On the side where people stand, a robot track's carriage shows its saddle, strikers and grease tubes below the deck. Close that view and keep hands out, along the deck's full 940 mm. The deck's top has room for M6 threads 25 mm in from its edge. The nearest tube hangs 19 mm inside that edge, the bed's side stands 33 mm inside it, and the bed's top is 180 mm below the deck's top. At the end of travel the piece has to pass a step in the bed's end plate, 185 mm below the deck's top and 5 mm inside the deck's edge. A knee may push at the lower rim with 100 N. The rim must also show the carriage's middle against a mark on the bed. Sixty pieces a year.

One fold is enough: a 46 mm flange lies on the deck, and the rest hangs down. The sheet is 3 mm S235, laser cut, deburred, folded and powder coated.

It hangs to 175 mm below the deck's top. That is 5 mm above the level of the bed's top, so little can be seen, and it clears the end plate's step by 10 mm.

The skirt alone doesn't keep hands out. Between it and the bed's side a gap of 33 + 3 = 36 mm is open from below, and a flat hand can reach up through it to the moving strikers. The end plate's step stops the skirt from hanging lower or reaching further in, so the bed's designer is asked for a ledge under the rim: a flat bar 40 x 20 mm, welded from below along the bed's side, with its top 4 mm above the end plate's step. The carriage may not run beside people without it. The bar's top lies 1 mm below the bed's top, whose edge is rounded with 20 mm; at 20 mm thick the bar reaches down to the flat side, where one of 8 mm would stand 3 mm off the steel. The ledge leaves a slot 10 - 4 = 6 mm high. The strikers are 46 mm behind the skirt; ISO 13857 asks for 20 mm behind a slot of up to 8 mm, but for 80 mm behind one of 10 mm, which lets fingers in. The ledge hides the bed's mark, and the skirt covers the ledge's top, so the bed's designer is also asked to cut the mark as a line across the ledge's front edge. The model below shows only the skirt; ledge and line belong to the bed.

The inside bend radius is 3 mm, and the hanging face stands 3 mm off the deck's edge so that the bend doesn't ride on it. A push of 100 N at the rim, borne by about 300 mm of sheet, moves it 100 x 175³ / (3 x 210,000 x 675) = 1.3 mm. The tubes are 22 mm behind.

Five screws at 220 mm pitch hold the flange. A slit 3 mm wide and 12 mm high in the rim's middle is the pointer. A notch 12 mm wide and 6 mm high would be easier to see, but would open the slot over the ledge to 6 + 6 = 12 mm there and let a finger in. The cut rim is broken 0.4 mm by hand.

The part in FreeCAD (millimetres):

```python
"""Skirt. Z = 0 is the deck's top. Y = 0 is the skirt's outside, 6 mm out from the deck's edge, and +Y runs in over the deck."""

import math

import FreeCAD as App
import Part
from FreeCAD import Vector

CLEAR = {4: 4.5, 5: 5.5, 6: 6.6, 8: 9, 10: 11, 12: 13.5, 16: 17.5, 20: 22}
EDGE_BREAK = 0.4


def row(count, pitch):
    """Evenly spaced places about zero."""
    return [(k - (count - 1) / 2) * pitch for k in range(count)]


def grid(xs, ys):
    return [(x, y) for x in xs for y in ys]


DECK_L = 940
SKIRT_T, SKIRT_R, SKIRT_W, SKIRT_H = 3, 3, 46, 178
SLIT_W, SLIT_H = 3, 12  # too narrow for a finger
SKIRT_SCREWS = grid(row(5, 220), [31])


def break_rim(sheet, thickness, edge):
    """Chamfers the cut rim of a folded piece on both its faces; with an edge of 0 it stays as the laser leaves it."""
    if not edge:
        return sheet
    skins = [face for face in sheet.Faces if 2 * face.Area > thickness * face.OuterWire.Length]
    borders = [border for face in skins for border in face.OuterWire.Edges]
    rim = [border for border in borders if sum(border.isSame(other) for other in borders) == 1]
    return sheet.makeChamfer(edge, rim)


edge = EDGE_BREAK

hem = SKIRT_T - SKIRT_H
x0 = -DECK_L / 2
outer_r = SKIRT_R + SKIRT_T
bend_y, bend_z = outer_r, SKIRT_T - outer_r  # centre of the bend
c45 = math.cos(math.radians(45))

# Section of the folded sheet
p1 = Vector(x0, SKIRT_W, SKIRT_T)
p2 = Vector(x0, bend_y, SKIRT_T)
p3 = Vector(x0, 0, bend_z)
p4 = Vector(x0, 0, hem)
p5 = Vector(x0, SKIRT_T, hem)
p6 = Vector(x0, SKIRT_T, bend_z)
p7 = Vector(x0, bend_y, 0)
p8 = Vector(x0, SKIRT_W, 0)
outer_mid = Vector(x0, bend_y - outer_r * c45, bend_z + outer_r * c45)
inner_mid = Vector(x0, bend_y - SKIRT_R * c45, bend_z + SKIRT_R * c45)

section = Part.Wire([
    Part.LineSegment(p1, p2).toShape(),
    Part.Arc(p2, outer_mid, p3).toShape(),
    Part.LineSegment(p3, p4).toShape(),
    Part.LineSegment(p4, p5).toShape(),
    Part.LineSegment(p5, p6).toShape(),
    Part.Arc(p6, inner_mid, p7).toShape(),
    Part.LineSegment(p7, p8).toShape(),
    Part.LineSegment(p8, p1).toShape(),
])
skirt = Part.Face(section).extrude(Vector(DECK_L, 0, 0))

for x, y in SKIRT_SCREWS:
    skirt = skirt.cut(Part.makeCylinder(CLEAR[6] / 2, SKIRT_T + 2, Vector(x, y, -1)))

# pointer to the mark on the bed's ledge
slit = Part.makeBox(SLIT_W, SKIRT_T + 2, SLIT_H + 1, Vector(-SLIT_W / 2, -1, hem - 1))
skirt = skirt.cut(slit)

skirt = break_rim(skirt, SKIRT_T, edge)

result = skirt
Part.show(result)
```
